A sliding footbridge runs on two fixed linear carriages on its right side, and this piece fixes them to a concrete floor that isn't flat. Take the point on the rail's line midway between them: the carriages sit 200 mm before and behind it, each 48 x 84 mm with four M6 threads on a 35 mm square in its underside. The bridge's side wall passes 116 to 120 mm outward of that line, 16 mm above the floor, so anchors can be reached only beyond it. With the bridge out, the front carriage presses down with about 6 kN and the rear one lifts with about 4 kN. A drive lug, welded on 94 mm outward and 258 mm forward, brings 1.5 kN lengthwise. Five a year.

The carriages need a true seat, while the floor offers none. So the sill is set to the rail first and fixed to the floor afterwards: two M10 set screws lift it level, then it is grouted and anchored.

It is an S235 plate of 250 x 620 x 12 mm, thin enough to pass under the bridge's wall with 4 mm to spare. Under the carriages a lane 60 mm wide is milled 1 mm deep, which gives both one flat face after the lug has been welded on. Eight countersunk M6 screws hold the carriages from below, so nothing stands out into the grout.

Four 13.5 mm holes for M12 anchors lie in a row 137 mm outward of the rail, beyond the wall. That offset bends the plate when the rear carriage lifts. It also pries on the anchors. If the plate ended only 23 mm beyond them, a lift of 4 kN could pull them with 4 x 160 / 23 = 28 kN, about 18 kN of it on the nearest, and an M12 anchor is good for about 10 kN. So the plate reaches 83 mm beyond them, and is grouted right to its edge: the pull is then 4 x 220 / 83 = 11 kN, with 7 kN on the nearest. With that I accept the offset for the access, and the grouted sill has to be load tested. The lead of the bridge's hand control passes the plate's outer front corner on the floor with barely 2 mm to spare, so I ask the designer of the wiring to lay it 10 mm further out.

The outline and the anchor holes are laser cut.

CAD program (CadQuery, mm):

```python
"""Right sill. It hangs on its carriages, true to the rail, while the bridge is levelled on the set screws; then it is grouted and anchored.
The origin lies on the plate's underside, midway along it, 65 mm outward of the rail's line and 42 mm behind the point midway between the carriages;
x points outward, y forward and z up."""

import cadquery as cq


def grid(xs, ys):
    return [(x, y) for x in xs for y in ys]


def both(size):
    return (-size, size)


CLEAR = {6: 6.6, 12: 13.5}
SINK = 2.24  # ISO 10642 head, in diameters
SILL = (250, 620, 12)
SILL_IN = -95  # the plate's inner edge; the outer one lies 83 beyond the anchors, to keep the prying on them low
SILL_X = 560
SILL_LANE, SILL_JACKS = (60, 1), grid([72], both(190))  # the carriages' milled lane, wide and deep, and the levelling screws
GUIDE_X = 495
CARRIAGE_YS = (-158, 242)
CARRIAGE_SCREWS = grid(both(17.5), both(17.5))
SILL_ANCHORS = grid([72], (-280, -95, 95, 280))  # beyond the bridge's side wall

SILL_HOLES = [(GUIDE_X - SILL_X + x, y + c) for c in CARRIAGE_YS for x, y in CARRIAGE_SCREWS]

(w, l, t), (wide, deep) = SILL, SILL_LANE
lane = cq.Workplane("XY", origin=(SILL_IN, -l / 2, t - deep)).box(wide, l, deep, centered=False)

sill = (
    cq.Workplane("XY", origin=(SILL_IN + w / 2, 0, 0))
    .box(w, l, t, centered=(True, True, False))
    .edges("|Z")
    .fillet(10)
    .cut(lane)
    .faces(">Z")
    .workplane(origin=(0, 0, 0))
    .pushPoints(SILL_ANCHORS)
    .hole(CLEAR[12])
    .faces(">Z")
    .workplane(origin=(0, 0, 0))
    .pushPoints(SILL_JACKS)
    .hole(10)  # M10 thread, at its nominal size
    .faces("<Z")
    .workplane(origin=(0, 0, 0))
    .pushPoints([(x, -y) for x, y in SILL_HOLES])  # seen from below, y runs backward
    .cskHole(CLEAR[6], SINK * 6, 90)
)

result = sill
```
